A robot's upper arm is a 50.8 mm square tube with 3 mm walls, its open nose cut to a 27 mm radius about the elbow axis. Students' hands come near those edges, and a 5 mm gripper lead leaves the tube there. Cover the edges, hold the lead and lead it out without a kink while the forearm swings from 120 degrees one way to 60 the other.

Heights count from the tube's underside. The elbow servo hangs inside down to 10.8 mm and reaches 16 mm past the axis. Before it goes in, a driver can come through its opening in the tube's top, 31 mm wide and ending 16.5 mm past the axis. The forearm's upright wall passes 45 mm from the axis, and the lead needs room between. It goes on through a grommet in that wall, centred 33.9 mm up. Make 20 a year.

One piece can do all three jobs if it sits on the tube's floor under the servo. Its foot is 7.2 mm high and clears the servo by 0.6 mm. Two M3 screws, 13 mm past the axis and 10 mm either side, go in through the servo's opening into threads in the floor. The same screws clamp the lead, in a groove 4.5 mm high for a 5 mm jacket.

From 18 mm out the groove opens into a trumpet whose sides and roof both curve away from the lead. A flat roof 14 mm up would end in a square edge, which the lead bears on as it climbs to the grommet, and the shell would cut 12 mm side curves off after 65 degrees, at a 43 degree corner. So the sides have 9 mm radii, and the roof rises from the top of the groove with an 11.5 mm radius, swept about the elbow axis. They run out at the shell's outside, 15 mm either side and 17.5 mm up, and no corner there is over 8 degrees. The shell is 3 mm thick, stands 0.4 mm off the nose and wraps 72 degrees each way, past the cut edges, at the tube's full height. Its outside is at 30.4 mm, which leaves the lead almost 15 mm. The trumpet inside the shell suits powder-printed PA12.

CAD program (FreeCAD, mm):

```python
"""Elbow guard."""

import math
import FreeCAD as App
import Part
from FreeCAD import Vector

Z = Vector(0, 0, 1)
SIDES = (1, -1)  # right, left
WALL = 3
CLEAR = {3: 3.4, 4: 4.5, 5: 5.5, 6: 6.6}
PLAY = 0.4  # each side, round what goes into a printed piece
TUBE = 50.8
TUBE_WALL = 3
TUBE_NOSE = 27
LEAD_D, LEAD_SQUEEZE, GUARD_FLARE = 5, 0.5, (9.05, 11.5)  # the gripper's lead, clamped under the elbow guard and led out through its trumpet; radii of the trumpet's sides and roof
GUARD_ARC, GUARD_FOOT, GUARD_MOUTH = 72, (8, 20, 7.2), (18, 16.5, 15)  # half angle; start, half width and height of each
GUARD_HOLES, GUARD_GRIP = [(13, s * 10) for s in SIDES], 5  # its screws are driven through the servo's window


def block(x, y, z):
    """A box between pairs of limits; one number stands for a pair about zero."""
    spans = [sorted(v) if isinstance(v, (tuple, list)) else (-v, v) for v in (x, y, z)]
    return Part.makeBox(*(hi - lo for lo, hi in spans), Vector(*(lo for lo, _ in spans)))


def polar(radius, angle):
    a = math.radians(angle)
    return Vector(radius * math.cos(a), radius * math.sin(a), 0)


def arc(start, middle, end):
    return Part.Arc(start, middle, end).toShape()


def arc_slot(radius, half_angle, width):
    """A face along an arc about the origin, with round ends."""
    inner, outer = radius - width / 2, radius + width / 2
    low, high = -half_angle, half_angle
    low_tip = polar(radius, low) + polar(width / 2, low - 90)
    high_tip = polar(radius, high) + polar(width / 2, high + 90)
    return Part.Face(Part.Wire([
        arc(polar(outer, low), polar(outer, 0), polar(outer, high)),
        arc(polar(outer, high), high_tip, polar(inner, high)),
        arc(polar(inner, high), polar(inner, 0), polar(inner, low)),
        arc(polar(inner, low), low_tip, polar(outer, low)),
    ]))


def make_elbow_guard():
    """About the elbow axis. Its shell covers the cut edges of the tube's nose; its foot clamps the gripper's lead to the tube's floor."""
    (heel, half, foot_h), (throat, mouth, mouth_h), shell = GUARD_FOOT, GUARD_MOUTH, TUBE_NOSE + PLAY + WALL / 2
    groove, (side, roof) = LEAD_D / 2 + 0.1, GUARD_FLARE

    foot = block((heel, shell + WALL), half, (TUBE_WALL, TUBE_WALL + foot_h))
    foot = foot.fuse(block((throat - 1, shell + WALL), half, (TUBE_WALL, TUBE_WALL + mouth_h)))
    foot = foot.common(Part.makeCylinder(shell, TUBE))
    part = foot.fuse(arc_slot(shell, GUARD_ARC, WALL).extrude(Z * TUBE)).removeSplitter()
    part = part.cut(block((heel, throat), groove, (TUBE_WALL, TUBE_WALL + LEAD_D - LEAD_SQUEEZE)))

    # the trumpet: its sides and roof run out at the shell's outside, almost in line with it
    middle = groove + side
    rim = throat + math.sqrt(side**2 - (mouth - middle) ** 2)
    end = throat + 2 * side

    def point(x, y):
        return Vector(x, y, TUBE_WALL)

    profile = Part.Wire([
        Part.makeLine(point(throat, -groove), point(throat, groove)),
        arc(point(throat, groove), point(throat + side, middle), point(rim, mouth)),
        Part.makeLine(point(rim, mouth), point(end, mouth)),
        Part.makeLine(point(end, mouth), point(end, -mouth)),
        Part.makeLine(point(end, -mouth), point(rim, -mouth)),
        arc(point(rim, -mouth), point(throat + side, -middle), point(throat, -groove)),
    ])
    trumpet = Part.Face(profile).extrude(Z * mouth_h)
    torus = Part.makeTorus(throat + 1, roof, Vector(0, 0, TUBE_WALL + LEAD_D - LEAD_SQUEEZE + roof))
    torus.rotate(Vector(0, 0, 0), Z, 180)  # its seam lies at the back
    part = part.cut(trumpet.cut(torus))

    for x, y in GUARD_HOLES:
        part = part.cut(Part.makeCylinder(CLEAR[3] / 2, foot_h, Vector(x, y, TUBE_WALL)))
        part = part.cut(Part.makeCylinder(6.2 / 2, foot_h, Vector(x, y, TUBE_WALL + GUARD_GRIP)))
    return part.removeSplitter()


result = make_elbow_guard()
Part.show(result)
```
